The thin top cover of a wafer prealigner has a long slot, 10 mm wide, and needs support close beside it at four places, so 800 supports a year. Measured from the slot's middle line and up from the deck, each stands on an M3 thread in the 6 mm deck at 63.8 mm, in front of a side panel at 69 mm, and carries the cover's underside at 38.2 mm; the whole cover weighs about 2 N. A sensor hood 26 mm wide and 37.4 mm high travels along the slot, a circuit board reaching out to 56 mm passes with its top at 23.6 mm and the ends of two clamp screws at 28 mm, and a nut holder reaching out to 57 mm passes up to 21 mm high, all in a clean, dry room.

Only the strip between 57 and 69 mm is clear of moving parts, yet the cover needs holding near its slot. That gives an upside-down L: a 10 mm leg beside the panel and an arm over the moving board. The arm ends 15 mm from the middle line, 2 mm clear of the hood, and its 8 mm depth leaves 6.6 mm above the board and 2.2 mm above the ends of its clamp screws.

One screw holds it. The panel, 0.2 mm behind the leg, stops it from turning more than about 6 degrees, even with the screw's 0.2 mm of play in its hole, and the arm then still clears the hood by 1.6 mm. But its tip would swing 5 mm sideways, and two of the four arms have only 4 mm of their width under the cover's end, so each leg is held flat against the panel while its screw is tightened. With that, a second screw isn't needed. The head is sunk 13 mm, and a 30 mm screw then reaches 30 - 25.2 = 4.8 mm into the deck. The 8 mm width leaves 1 mm of wall beside the 6 mm counterbore.

It is milled from 6061-T6 and anodised. Foot and top are cut in one set-up, because their distance sets the cover's height. A 7 mm radius fills the inner corner.

The model, in CadQuery:

```python
"""Cover bracket. The origin lies under its screw. The arm reaches along x, over the sensor board."""

import cadquery as cq

CLEAR = {2: 2.2, 2.5: 2.7, 3: 3.4, 4: 4.5}
COUNTERBORE = {2.5: 5, 3: 6}
MILL_R = 3.5
DEPTH = 150
HEIGHT = 138
SHEET = 0.8
WALL_TOP = HEIGHT - SHEET
PANEL_T = 6
PANEL_IN = DEPTH / 2 - PANEL_T
SEAM = 0.2
DECK_MID, DECK_T = 96, 6
DECK_TOP = DECK_MID + DECK_T / 2
BRACKET_T = 8
BRACKET_LEG = 10
BRACKET_ARM = 8
BRACKET_Y, BRACKET_TIP, BRACKET_SINK = PANEL_IN - SEAM - BRACKET_LEG / 2, 15, 13

leg, tip, top = BRACKET_LEG / 2, BRACKET_Y - BRACKET_TIP, WALL_TOP - DECK_TOP
bracket = (
    cq.Workplane("XZ")
    .polyline([(-leg, 0), (leg, 0), (leg, top - BRACKET_ARM), (tip, top - BRACKET_ARM), (tip, top), (-leg, top)])
    .close()
    .extrude(BRACKET_T / 2, both=True)
    .edges(cq.selectors.NearestToPointSelector((leg, 0, top - BRACKET_ARM)))
    .fillet(2 * MILL_R)
    .faces(">Z")
    .workplane(origin=(0, 0, top))
    .cboreHole(CLEAR[3], COUNTERBORE[3], BRACKET_SINK)
)

result = bracket
```
